- Joins the roof panel and a side wall along the upper edge of a vehicle's cargo box.
- Datum: the corner line where the box's top and side planes meet, starting at its front.
- Roof panel: outer face 2.5 mm below the top plane, edge 30 mm in from the side plane.
- Side wall: outer face 2.5 mm inside the side plane, upper edge 30 mm below the top plane.
- The cross bars end 58 mm in from the side plane, and the front post ends 58 mm below the top.
- A corner cap follows at the rear, 1,072 mm from the front.
- Load: half the roof's snow, 490 N. Branches and gateposts scrape along it.
- It must keep rain out. Two per vehicle, 400 a year.

Both panels stop 30 mm short of the corner, and the rail has to cover that gap and tie them together. An angle with 58 mm legs does it. It ends flush with the cross bars and the post, and overlaps each panel by 28 mm.

That overlap is the glue joint. Over 1,072 mm, 490 N makes 0.016 MPa on average. The snow also pulls 41.5 mm in from the side wall's face, and this lever peels at the edge of that wall's bond with about 0.15 MPa. Both are small for a structural glue, so the bond carries the snow easily and no screw has to pierce the roof.

The outer corner has a 30 mm radius, so that a branch or gatepost slides off. The curve ends just where the panels begin, which leaves them a flat seat. The wall is 2.5 mm throughout, so the outside lies flush with the planes.

One extruded 6063-T6 section fits both sides of the box. It is sawn square, needs no holes, and is powder coated.

Left open at the front, the hollow behind the curve, 27.5 mm in radius, would lead rain into the box. The box's front wall, 16 mm thick, reaches up to the roof panel and out to the side wall, and leaves only a bent slot of the hollow, 11 to 16 mm wide. When the rail is on, a plug of closed-cell foam, 10 mm long, is pressed into this slot until it is flush with the wall's inside. Polyurethane sealant fills the 8.5 mm in front of it, flush with the rail's end. The panels start 2.5 mm behind that end, so the sealant is spread over their front edges too, and on across their seams with the front wall, which no bar covers here. This closes the hollow without a further part, and the rail still fits both sides.

The model, in build123d:

```python
"""Top rail."""

from build123d import *

DECK_Z, SEAL_H, ROOF_Z = 570, 10, 1695
BASE_Z = DECK_Z + SEAL_H
HALF_W, BOX_Y0, BOX_Y1 = 485, 243, 1350
CRUSH_D = {6: 12, 8: 14, 10: 18}  # screw, and the hole for its sleeve
BOX_BOLT_X, BOX_BOLT_Y = 446, (380, 680, 1262)
PROFILE_T, EDGE_R, TOP_RAIL, FRONT_POST_W, SILL_H, SILL_W, REAR_LEG, REAR_BOX = 2.5, 30, 58, 72, 87, 55, 55, 35
RIVET_Z, RIVET_Y0, RIVET_PITCH, RIVET_COUNT = 595, 348, 65, 15
POST_TOP = ROOF_Z - TOP_RAIL
DOOR_GAP = 3
THRESHOLD_H = 40
OPENING_X = HALF_W - TOP_RAIL
DOOR_H = POST_TOP - BASE_Z - THRESHOLD_H - 2 * DOOR_GAP
DOOR_Z = BASE_Z + THRESHOLD_H + DOOR_GAP + DOOR_H / 2
HINGE_Z = (DOOR_Z - 360, DOOR_Z + 360)
HINGE_HOLE = (13, 26)
SIDES = (1, -1)


def rod(d, start, way, length):
    return Solid.make_cylinder(d / 2, length, Plane(start, z_dir=way))


RIVET_D = 4.2  # the hole for a 4 mm blind rivet (ISO 15977 and 15983), with room for the powder coat
REAR_JOINT_Y = BOX_Y1 - REAR_BOX
SILL_Y = (BOX_Y0 + FRONT_POST_W, BOX_Y1 - REAR_LEG)
RIVET_Y = [RIVET_Y0 + k * RIVET_PITCH for k in range(RIVET_COUNT)]
FRONT_POST_D = 50
PROFILE_EDGE = 0.5  # the die rounds the edges that a hand meets round the door


def box_profile(name):
    """The section of an edge profile, with its outer corner at the origin and its legs along +x and +y."""
    t = PROFILE_T
    legs = {"top rail": (TOP_RAIL, TOP_RAIL), "header": (TOP_RAIL, TOP_RAIL), "front post": (FRONT_POST_D, FRONT_POST_W), "sill": (SILL_W, SILL_H),
            "jamb": (TOP_RAIL, REAR_LEG), "threshold": (THRESHOLD_H, REAR_LEG)}[name]
    radius = EDGE_R if name in ("top rail", "jamb") else 0
    with BuildSketch() as section:
        Rectangle(*legs, align=Align.MIN)
        if radius:
            fillet(section.vertices().sort_by_distance((0, 0))[0], radius)
        with BuildSketch(mode=Mode.SUBTRACT) as room:
            with Locations((t, t)):
                Rectangle(*legs, align=Align.MIN)
            if radius:
                fillet(room.vertices().sort_by_distance((0, 0))[0], radius - t)
        if name in ("jamb", "threshold"):  # a closed box
            with Locations((legs[0], REAR_BOX)):
                Rectangle(t, REAR_BOX - 1, align=Align.MAX)
                Rectangle(legs[0] - 2, t, align=Align.MAX)
        if name == "jamb":
            with Locations((0, REAR_BOX)):
                Rectangle(1.2, 3, align=(Align.MIN, Align.MAX), mode=Mode.SUBTRACT)
            outer = section.face().outer_wire().vertices()
            fillet([corner for corner in outer if round(corner.X) in (0, legs[0]) and round(corner.Y) != radius or round(corner.Y) == legs[1]], PROFILE_EDGE)
    return section.sketch


def box_bar(name):
    """(profile, length, holes) of the box's edge bars, which run along z."""
    post, sill = POST_TOP - BASE_Z, SILL_Y[1] - SILL_Y[0]
    if name in ("left sill", "right sill"):
        along = lambda y: y - SILL_Y[0] if name == "left sill" else SILL_Y[1] - y
        holes = [(RIVET_D, (0, RIVET_Z - BASE_Z, along(y)), (1, 0, 0), PROFILE_T) for y in RIVET_Y] + [(CRUSH_D[10], (HALF_W - BOX_BOLT_X, 0, along(y)), (0, 1, 0), PROFILE_T) for y in BOX_BOLT_Y]
        return "sill", sill, holes
    hinges = [(RIVET_D, (TOP_RAIL + DOOR_GAP / 2 - HINGE_HOLE[0], 0, POST_TOP - z - side * HINGE_HOLE[1]), (0, 1, 0), PROFILE_T) for z in HINGE_Z for side in SIDES]
    return {"top rail": ("top rail", REAR_JOINT_Y - BOX_Y0, []), "front header": ("header", 2 * OPENING_X, []), "front post": ("front post", post, []),
            "front sill": ("sill", 2 * (HALF_W - FRONT_POST_D), []), "lock post": ("jamb", post, []), "hinge post": ("jamb", post, hinges),
            "rear header": ("jamb", 2 * OPENING_X, []), "threshold": ("threshold", 2 * OPENING_X, [])}[name]


name = "top rail"

profile, length, holes = box_bar(name)
with BuildPart() as bar:
    extrude(box_profile(profile), amount=length)  # foam and sealant close the front end at assembly
    for hole in holes:
        add(rod(*hole), mode=Mode.SUBTRACT)

result = bar.part
```
